This door closes the front of a switch box on an overhead bus duct, indoors. Measure x from the hinge axis, y up from the box's mid-height, and depth back from the box's front rim.
- Box outside: x 3.5 to 509, y ±115.5. The axis is vertical, 4.15 mm in front of the rim.
- Two 4 mm hinge pins at y ±69, each with a 31 mm gap for this part. It must fold right back against the box's end. The pins are bare, and earth the door.
- A padlock tab, 25 mm wide, stands through the cover at x 503 to 506, centred on y -2.
- A 12 mm rubber foot under the box at x 24 covers depths 11 to 23 mm.
- Inside, a locking hook's 26 x 30 mm foot is fixed at x 363 to 389, y -103 to -73. Outside, a catch plate is fixed at the free edge, y 44.
- Mass 2.5 kg at most.
- 1,500 a year.

A flat sheet this long would be floppy, so three edges are folded into rims that stiffen it and lap the box by 14 mm. They clear its sides by 2.5 mm and its far end by 2 mm. The hinge edge has no rim, because one there would run into the box's end plate.

I use 2 mm DC01, laser cut, folded and painted. It comes to about 2.2 kg; 3 mm would weigh about 3.3 kg. Two 30 mm tabs of the same sheet are curled to a 4.3 mm bore, so the hinge needs no extra piece on this side. Mask their bores before painting: the door is earthed through them, and paint there would insulate it from the pins. The curls stand outside the cover's face, which lets it fold back onto the box's end.

The padlock tab passes through a slot 29 mm wide. A closed slot would leave a web of about 1 mm beside the end fold, so the slot runs out through the fold instead. Near the hinge both long rims are 5 mm lower, and the lower one passes the rubber foot with 2 mm to spare.

The model, in OpenSCAD:

```openscad
// Cover. Lies on its outer face, with the hinge under the origin.
// Here y runs down, against the brief's, and z runs back from 2 mm in front of the box's rim.

$fn = 96;
eps = 0.01;

LENGTH = 500;
HEIGHT = 228;
DEPTH = 122;
SHEET = 1.5;
PLATE = 3;
END = LENGTH + PLATE;  // the ends are thicker, for the handle and the hinges
LOAD_T = 2.5;
PLAY = 0.3;
COVER_T = 2;
HINGE_YS = [45, 183];
HINGE_PIN = 4;
KNUCKLE = 30;
HINGE = [-LOAD_T - SHEET - HINGE_PIN / 2, DEPTH + COVER_T + (HINGE_PIN + PLAY) / 2];  // the cover folds back onto the load end
COVER_RIM = 16;
COVER_GAP = 2;
COVER_END = END + COVER_GAP + COVER_T;
HASP_Y = 112;
HASP_W = 25;
BUMPERS = [[18, 105], [308, 90]];

t = COVER_T;
bore = HINGE_PIN + PLAY;
x0 = t / 2 - HINGE[0] - LOAD_T;
x1 = COVER_END - HINGE[0] - 2 * t;
y = HEIGHT / 2 + COVER_GAP;
corners = [[x0, -y], [x1, -y], [x1, y], [x0, y]];
hasp_x = LENGTH - HINGE[0] - PLATE / 2;
hasp_y = HEIGHT / 2 - HASP_Y;

function bearing(a, b) = atan2(b[1] - a[1], b[0] - a[0]);

module panel(x0, x1, y0, y1) {
    translate([x0, y0]) square([x1 - x0, y1 - y0]);
}

// The section of a flange: a bend up from the plate's edge at the origin, then the leg.
module flange_section(t, height) {
    intersection() {
        translate([0, 2 * t]) difference() {
            circle(2 * t);
            circle(t);
        }
        panel(-2 * t, 0, 0, 2 * t);
    }
    panel(-eps, eps, 0, t);
    panel(-2 * t, -t, 2 * t - eps, height + 1);
}

// A flange folded up from the edge a-b of a plate on z = 0 that lies to its left; r rounds its top corners.
module flange(a, b, t, height, r) {
    length = norm(b - a);
    translate((a + b) / 2) rotate(bearing(a, b)) intersection() {
        rotate([90, 0, 90])
            linear_extrude(length + 2, center = true) flange_section(t, height);
        rotate([90, 0, 0])
            linear_extrude(6 * t, center = true)
                offset(r) offset(delta = -r) square([length, 2 * height], center = true);
    }
}

// The section of a curl of 270 degrees about the origin; its leg runs along +y on the -x side.
module knuckle(t, bore, leg) {
    r = bore / 2;
    difference() {
        circle(r + t);
        circle(r);
        panel(-bore - t, 0, 0, bore + t);
    }
    panel(-r - t, -r, 0, leg);
}

difference() {
    union() {
        linear_extrude(t) polygon(corners);
        for (i = [0:2]) {
            a = corners[i];
            b = corners[i + 1];
            inset = 0.5 * (b - a) / norm(b - a);
            flange(a + inset, b - inset, t, COVER_RIM, 3);
        }
        for (hinge_y = HINGE_YS)
            translate([0, HEIGHT / 2 - hinge_y, -bore / 2])
                rotate([0, 90, 0]) rotate([90, 0, 0])
                    linear_extrude(KNUCKLE, center = true) knuckle(t, bore, x0 + eps);
    }
    translate([0, 0, -eps])
        linear_extrude(3 * t + eps)
            panel(hasp_x - 3.5, x1 + 2 * t + eps, hasp_y - HASP_W / 2 - 2, hasp_y + HASP_W / 2 + 2);
    // the rim passes the bumper
    translate([0, 0, 11])
        linear_extrude(COVER_RIM - 11 + eps)
            panel(0, BUMPERS[0][0] + 15, -HEIGHT, HEIGHT);
}
```
